- Plain bearing for a cross pin at the foot of a platform leg. Two are pressed into one steel knuckle, one from each side.
- The knuckle is 24 mm wide with a 19 mm hole. Datum: its side face.
- The pin is Ø15.98, hardened and ground. It feeds grease through a 2 mm port, 5.5 mm inside the side face.
- A fork ear, rounded to 15 mm radius about the pin, stands 1.5 mm outside the side face and must not rub on the knuckle.
- The pair carries 4.1 kN at worst, while the joint rocks slowly through up to 50°.
- Dusty hall; regreased by hand. 720 a year.

Slow rocking under load, with grease, suits phosphor bronze on a hardened pin. The bush is turned from bar.

The body is Ø19.05 for a 0.05 mm press fit and 11 mm long, so two leave a 2 mm gap in the middle of the knuckle. A flange Ø29 × 1.3 mm keeps the ear off the steel with 0.2 mm to spare on each side, and stays inside the ear's round.

The bore is 16.03 mm, reamed in line after both bushes are pressed in, because pressing shrinks it. The program draws it finished. It is first turned to 15.85 mm: pressing takes about 0.04 mm off, and the reamer then has some 0.2 mm to cut. A groove 2 mm wide and Ø17 lies 5.5 mm behind the flange's seat, right over the grease port, and carries grease all round. About 9.7 mm of bore still bears: 2,050 / (16 × 9.7) = 13 MPa. The wall is 1.5 mm, and 1 mm under the groove.

The part in build123d (millimetres):

```python
"""Lower bush. z = 0 is the flange's outer face; z runs into the knuckle, whose side face is at z = 1.3."""

from build123d import *

LEAD_IN = 0.5
PRESS = 0.05
OVERSIZE = 0.03  # of the reamed bore, over the pin's nominal 16 mm
LOWER_R = 15
PIN_D = 16
BUSH_D, BUSH_L, BUSH_FLANGE = 19, 11, 1.3  # the knuckle's hole, the body's length and the flange's thickness; the flanges run free between the ears
BUSH_GROOVE_W, BUSH_GROOVE_D = 2, PIN_D + 1
BUSH_GROOVE_Z = BUSH_FLANGE + BUSH_L / 2


def bush_section(r):
    bore, (low, high) = PIN_D + OVERSIZE, (BUSH_GROOVE_Z + s * BUSH_GROOVE_W / 2 for s in (-1, 1))
    return ([(2 * r - 1, 0), (2 * r - 1, BUSH_FLANGE), (BUSH_D + PRESS, BUSH_FLANGE), (BUSH_D + PRESS, BUSH_FLANGE + BUSH_L, LEAD_IN)],
            [(bore, 0, 0.3), (bore, low), (BUSH_GROOVE_D, low), (BUSH_GROOVE_D, high), (bore, high), (bore, BUSH_FLANGE + BUSH_L, 0.3)])


def chamfered(outside, inside=None):
    """The corners of a half section as (radius, height), with its chamfers worked in."""
    inside = inside or [(0, outside[0][1]), (0, outside[-1][1])]
    loop, points = [*outside, *inside[::-1]], []
    for k, (d, z, *edge) in enumerate(loop):
        here = Vector(d / 2, z)
        towards = [(Vector(n[0] / 2, n[1]) - here).normalized() * edge[0] for n in (loop[k - 1], loop[(k + 1) % len(loop)])] if edge else [Vector()]
        points += [((here + t).X, (here + t).Y) for t in towards]
    return points


def half_section(outside, inside=None, plane=Plane.XZ):
    with BuildSketch(plane) as s:
        Polygon(*chamfered(outside, inside), align=None)
    return s.sketch


def make_round(outside, inside=None):
    with BuildPart() as p:
        revolve(half_section(outside, inside), Axis.Z)
    return p.part


result = make_round(*bush_section(LOWER_R))
```
